This core carries the winding of a small gimbal's tilt motor and guides the outer end of its shaft; a second bearing elsewhere takes the camera's side. All heights are from the mounting face, z = 0, with the rotor can toward +z.

1. Housing: 9 mm pilot bore below z = 0, M1.6 screws from behind on radius 7.5 at 30°, 150° and 270°.
2. Stator: 8.6 mm bore, z = 3.95 to 8.95, bonded. Its winding rises to z = 10.05.
3. Bearing 4 × 7 × 2.5 mm at z = 7.4 to 9.9, free to slide; 44 N in a landing.
4. A 3.5 N coil spring, 6.7 mm outside, pushes it from z = 0.2. The 4 mm shaft passes through.
5. The can's floor turns at z = 10.7. A hard pull can overcome the spring, and the can must never touch the winding.
6. Connector, 4.2 × 1.8 × 2 mm, bonded on z = 0 at y = 7.
7. Yearly need: 20,000.

A pull of more than 3.5 N moves the rotor inward, and something has to stop it before the winding does. I let the tube do it. Its end stands at z = 10.35, which is 0.35 mm under the can's floor and 0.3 mm above the winding, so no extra piece is needed.

Inside, one straight bore of 7.01 mm serves both spring and bearing, down to a 5.5 mm lip at z = 0.2 that the spring stands on. The bearing slides in it and passes the preload on to the shaft. The wall left under the stator is (8.55 − 7.01) / 2 = 0.77 mm.

I turn it from C360 brass, a free-cutting metal that suits so thin a tube. The bore is cut from the tube's end in one chucking with the stator's seat, which keeps the air gap even. The 2 mm flange is tapped M1.6 and notched for the connector, and an 8.97 mm pilot centres it in the housing.

CAD program (build123d, mm):

```python
"""Tilt motor base. The spring stands on the lip, and the bearing slides in the tube's end, which is the rotor's axial stop."""

import math
from collections import namedtuple
from build123d import *

M16 = 1.6
TILT_BEARING = (4, 7, 2.5)
FIT = 0.01  # a seat is this much smaller than a pressed ring and larger than a sliding one; a journal is this much smaller than its ring
Motor = namedtuple("Motor", "can can_wall can_top can_floor stator stator_z stack stator_bore pilot tube_top shoulder_z plug_y")
TILT = Motor(can=19, can_wall=0.8, can_top=12.7, can_floor=10.7, stator=15, stator_z=3.95, stack=5, stator_bore=8.6, pilot=9, tube_top=10.35, shoulder_z=9.9, plug_y=7)
GLUE = 0.05
THIN_LEAD_IN = 0.2
BASE_D, BASE_T = 18.6, 2
PILOT_LEN, PILOT_PLAY = 1, 0.03
STATOR_LEDGE = 0.4
MOTOR_SCREW_R = 7.5
MOTOR_SCREWS = [(MOTOR_SCREW_R * math.cos(math.radians(a)), MOTOR_SCREW_R * math.sin(math.radians(a))) for a in (30, 150, 270)]
HEADER = (4.2, 1.8, 2)
NOTCH_RELIEF = 1.5
Spring = namedtuple("Spring", "wire outer coils free start end")
TILT_BEARING_Z = TILT.shoulder_z - TILT_BEARING[2]
TILT_SPRING = Spring(wire=0.5, outer=6.7, coils=2.5, free=11, start=0.2, end=TILT_BEARING_Z)  # 3.5 N
TILT_LIP = 5.5


def patch(x0, x1, y0, y1, radius=0):
    """A rectangle between its sides, with round corners."""
    with BuildSketch() as sketch:
        with Locations(((x0 + x1) / 2, (y0 + y1) / 2)):
            Rectangle(abs(x1 - x0), abs(y1 - y0))
        if radius:
            fillet(sketch.vertices(), radius)
    return sketch.sketch


def turned(*outline):
    """A half section of (radius, z) corners, to revolve about z."""
    with BuildSketch(Plane.XZ) as section:
        with BuildLine():
            Polyline(*outline, close=True)
        make_face()
    return section.sketch


def motor_base(motor, *bore):
    """Flange, pilot and the tube that carries the stator; bore: the inside's corners, from the tube's end down."""
    tube, ledge, pilot = (motor.stator_bore - GLUE) / 2, motor.stator_bore / 2 + STATOR_LEDGE, (motor.pilot - PILOT_PLAY) / 2
    side, floor = HEADER[0] / 2 + GLUE, motor.plug_y - HEADER[1] / 2
    with BuildPart() as base:
        revolve(turned((pilot, -PILOT_LEN), (pilot, 0), (BASE_D / 2, 0), (BASE_D / 2, BASE_T), (ledge, BASE_T), (ledge, motor.stator_z), (tube, motor.stator_z), (tube, motor.tube_top), *bore), Axis.Z)
        ends = base.edges().filter_by(GeomType.CIRCLE).group_by(Axis.Z)
        chamfer(ends[0] + ends[-1], THIN_LEAD_IN)
        with Locations(*MOTOR_SCREWS):
            Hole(M16 / 2)
        with BuildSketch():  # the plug's notch, with relieved corners
            add(patch(-side, side, floor, BASE_D))
            with Locations((0, floor)), GridLocations(2 * side - NOTCH_RELIEF, 1, 2, 1):
                Circle(NOTCH_RELIEF / 2)
        extrude(amount=BASE_T, mode=Mode.SUBTRACT)
    return base.part


lip, sliding = TILT_LIP / 2, (TILT_BEARING[1] + FIT) / 2

result = motor_base(TILT, (sliding, TILT.tube_top), (sliding, TILT_SPRING.start), (lip, TILT_SPRING.start), (lip, -PILOT_LEN))
```
